A camera barrel on a sewer crawler must stop dead at the ends of its tilt, 300 units a year. The pin that stops it sits in a 6 mm hole through the fork's cheek, from 33 to 43.5 mm off the centre plane, with water on the inner side and dry gas on the outer; the barrel's side face is at 31 and has a curved track 4.4 mm wide, 15.5 mm from the tilt axis and 2.5 mm deep. The tilt drive slips at 1.3 N m, which puts 84 N on the pin, and a motor bracket reaches 1.7 mm over the hole's outer end. That end has a 0.5 mm lead-in, 7 mm wide at the mouth.

One small pin has to stop the barrel, seal a hole and stay put. It is turned from 303 stainless, which cuts cleanly and stands the wet side, and it is 14.5 mm long.

The tip is 4 mm thick and reaches 2 mm into the track, 0.5 mm short of its floor. Behind it the pin is 5.97 mm thick with a groove for a 1.5 mm O-ring. The last 5 mm, on the dry side, is 6.02 mm and is pressed in. The slim part enters first, so the pin goes in by hand until the press seat arrives, and the O-ring never passes a tight edge.

The groove leaves 3.67 mm, the weak section. Even if the hole gave no support before the press seat, 84 N × 7 mm would make about 120 MPa there. The pin ends flush at 43.5, under the bracket's edge, so it cannot work its way out.

CAD program (FreeCAD, mm):

```python
"""Tilt stop pin."""

import FreeCAD as App
import Part
from FreeCAD import Vector

SLIP = 0.03  # taken off a shaft for a slip fit
PIN_PRESS = 0.02  # added to the pin where it is pressed into its hole
GROOVE = {2: (2.6, 1.5), 1.5: (2.1, 1.15)}  # O-ring cord: width and depth of its groove
CHEEK_X = 33
CHEEK_PAD_X = 43.5
TILT_STOP_TIP = 4
TILT_STOP_X = 29
TILT_STOP_D, TILT_STOP_RING_X, TILT_STOP_PRESS = 6, 36, 5  # it seals with an O-ring, and is tight behind it


def section(points):
    """Half the section of a round piece, as (radius, z); a third number chamfers that corner."""
    corners = []
    for before, p, after in zip(points[-1:] + points, points, points[1:] + points[:1]):
        here = Vector(p[0], 0, p[1])
        if len(p) > 2 and p[2]:
            for q in (before, after):
                corners.append(here + (Vector(q[0], 0, q[1]) - here).normalize() * p[2])
        else:
            corners.append(here)
    return Part.Face(Part.makePolygon(corners + corners[:1]))


def shaft_groove(r, z, cord):
    """Section points of an O-ring's groove in a shaft, with z rising."""
    width, depth = GROOVE[cord]
    return [(r, z - width / 2), (r - depth, z - width / 2), (r - depth, z + width / 2), (r, z + width / 2)]


def make_tilt_stop_pin():
    """Its O-ring shuts the hole in the fork's wall; the edge of the tilt motor's bracket lies over its end."""
    tip, slim, tight = TILT_STOP_TIP / 2, (TILT_STOP_D - SLIP) / 2, (TILT_STOP_D + PIN_PRESS) / 2
    seat = CHEEK_PAD_X - TILT_STOP_PRESS
    profile = section([
        (0, TILT_STOP_X), (tip, TILT_STOP_X, 0.4), (tip, CHEEK_X), (slim, CHEEK_X, 0.4),
        *shaft_groove(slim, TILT_STOP_RING_X, 1.5),
        (slim, seat - 0.5), (tight, seat), (tight, CHEEK_PAD_X, 0.3), (0, CHEEK_PAD_X),
    ])
    return profile.revolve(Vector(0, 0, 0), Vector(0, 0, 1), 360)


result = make_tilt_stop_pin()
Part.show(result)
```
